A shooter trims the aim sideways with this knob, by feel, while looking through the sight.

- Sits on a 7.97 mm spindle that stands 20.9 mm out of a washer 17.5 mm across. The spindle's flat, 0.8 mm deep, is centred 5.5 mm from the washer and takes a 10-24 set screw 6.35 mm long.
- One turn moves the aim mechanism by 1.06 mm. A move of 0.1 mm must take at least 8 mm at the rim.
- The rest's leg is 35 mm below the axis; leave 12 mm for fingers.
- Torque up to 0.5 N m.
- Nothing limits its length. It hangs on the spindle at one end only.
- Bare or gloved hands, rain, 1,000 a year.

The feel target needs a rim of at least 27 mm. I choose 37 mm, which gives 11 mm of movement for 0.1 mm and leaves 16 mm below for fingers. Even 0.5 N m is then only 27 N at the rim. A length of 65 mm lets the hand find it without looking.

It is turned from 6061 bar. The inner end is a neck, 21 mm across and 11 mm long, whose 6.5 mm wall holds the set screw without letting it stand out. A cup in the outer end, 25 mm across and 25 mm deep, takes about 30 g off the overhang.

Nine turned rings and 32 milled flutes make a grid of studs for wet hands. The bands at either end are 36 mm across, just below the bottom of the flutes, so the cutter runs straight through and leaves them plain. The knob is anodised with its thread masked.

The model, in CadQuery:

```python
"""Windage knob."""

import cadquery as cq

INCH = 25.4
UNC_10 = (4.83, INCH / 24)
BALL_BORE = 8
KNOB_D, KNOB_L, KNOB_NECK_D, KNOB_NECK_L, KNOB_CUP_D, KNOB_CUP = 37, 65, 21, 11, 25, 25
KNOB_BAND_D, GRID_AT, GRID_ROWS, GRID_PITCH, KNOB_GROOVE_W, KNOB_GROOVE = 36, 16, 10, 4.5, 1, 0.6  # a grid of studs between two plain bands
KNOB_FLUTES, KNOB_FLUTE_D, KNOB_FLUTE = 32, 1.5, 0.4


def make_turned(profile):
    """A solid of revolution from its outline, given from the lower end to the upper."""
    points = [(0, profile[0][1]), *profile, (0, profile[-1][1])]
    return cq.Workplane("XZ").polyline(points).close().revolve(360, (0, 0, 0), (0, 1, 0))


def ring_grooves(body, d, places, width, depth):
    for z in places:
        ring = cq.Workplane("XY", origin=(0, 0, z - width / 2)).circle(d).circle(d / 2 - depth).extrude(width)
        body = body.cut(ring)
    return body


GRID_END = GRID_AT + GRID_ROWS * GRID_PITCH
KNOB_PROFILE = [(KNOB_NECK_D / 2 - 0.5, 0), (KNOB_NECK_D / 2, 0.5), (KNOB_NECK_D / 2, KNOB_NECK_L), (KNOB_BAND_D / 2 - 1.5, KNOB_NECK_L),
                (KNOB_BAND_D / 2, KNOB_NECK_L + 1.5), (KNOB_BAND_D / 2, GRID_AT), (KNOB_D / 2, GRID_AT + 0.5), (KNOB_D / 2, GRID_END - 0.5),
                (KNOB_BAND_D / 2, GRID_END), (KNOB_BAND_D / 2, KNOB_L - 1.5), (KNOB_BAND_D / 2 - 1.5, KNOB_L)]
KNOB_RING_Z = [GRID_AT + k * GRID_PITCH for k in range(1, GRID_ROWS)]
KNOB_FLUTE_R = (KNOB_D + KNOB_FLUTE_D) / 2 - KNOB_FLUTE

knob = make_turned(KNOB_PROFILE)
knob = ring_grooves(knob, KNOB_D, KNOB_RING_Z, KNOB_GROOVE_W, KNOB_GROOVE)

flutes = (
    cq.Workplane("XY")
    .polarArray(KNOB_FLUTE_R, 180 / KNOB_FLUTES, 360, KNOB_FLUTES)
    .circle(KNOB_FLUTE_D / 2)
    .extrude(KNOB_L)
)
knob = knob.cut(flutes)

knob = knob.faces(">Z").workplane(origin=(0, 0, KNOB_L)).cboreHole(BALL_BORE, KNOB_CUP_D, KNOB_CUP)

screw_hole = cq.Workplane("YZ", origin=(0, 0, KNOB_NECK_L / 2)).circle(UNC_10[0] / 2).extrude(KNOB_NECK_D / 2)
knob = knob.cut(screw_hole)

result = knob
```
